The base of our diesel generator set has two long channels of mild steel that open outward. Beside most of the floor anchors they need something to keep web and flanges square. Inside a channel there are 68 mm from the web to the lips and 318 mm from flange to flange, and the bends have an inside radius of 7.5 mm. The pieces go in from the channel's open end. The whole set weighs 6,500 kg and rests on the floor at twelve anchors.

I want the same piece to serve as a rib under the cooling pack. There it bridges 318 mm from a box beam to the front member, against the underside of a deck plate, with 275 mm free below the deck. The front member's bend is also 7.5 mm. When the set is shaken in transport, a foot of the pack presses down with 11 kN, 187 mm from the beam.

Eighteen go into the channels and two under the deck: 1,200 a year.

Both gaps measure 318 mm, so one flat plate can do both jobs. It measures 67 x 317 mm, as the full 68 x 318 mm would leave no play: a channel that is folded 0.5 mm tight wouldn't let it in. In the channel it stands on the lower flange, against the web; under the deck it lies against the deck plate and the beam. The welds bridge the 1 mm that is left at the upper flange or the front member. It is laser-cut from S235, which welds readily to the mild steel around it, and is painted with the base.

The rib sets the thickness. The foot's 11 kN gives 11,000 x 187 x 131 / 318 = 847,000 N mm. On 8 x 67² / 6 = 5,985 mm³ that is 142 N/mm², before the deck plate helps. With 5 mm it would be 226 N/mm², too close to the yield of 235.

In the channel the plate has an easier life. At an anchor the floor pushes up with 6,500 x 9.81 / 12 = 5.3 kN on average, or 14 N/mm² on one plate's lower edge of 47 x 8 mm.

All four corners are cut off by 10 x 10 mm. They clear the bends of 7.5 mm, so the straight edges can lie along web and flanges for welding, and the plate fits either way up.

The model, in CadQuery:

```python
"""Stiffener."""

import cadquery as cq

BASE_H = 330
CHANNEL_T = 6
CHANNEL_FLANGE = 80
STIFFENER_T = 8
PLAY = 1  # lets the plate into a channel that is folded slightly tight

result = (
    cq.Workplane("XY", origin=(0, CHANNEL_T - CHANNEL_FLANGE + PLAY, CHANNEL_T))
    .box(
        STIFFENER_T,
        CHANNEL_FLANGE - 2 * CHANNEL_T - PLAY,
        BASE_H - 2 * CHANNEL_T - PLAY,
        centered=(True, False, False),
    )
    .edges("|X")
    .chamfer(10)
)
```
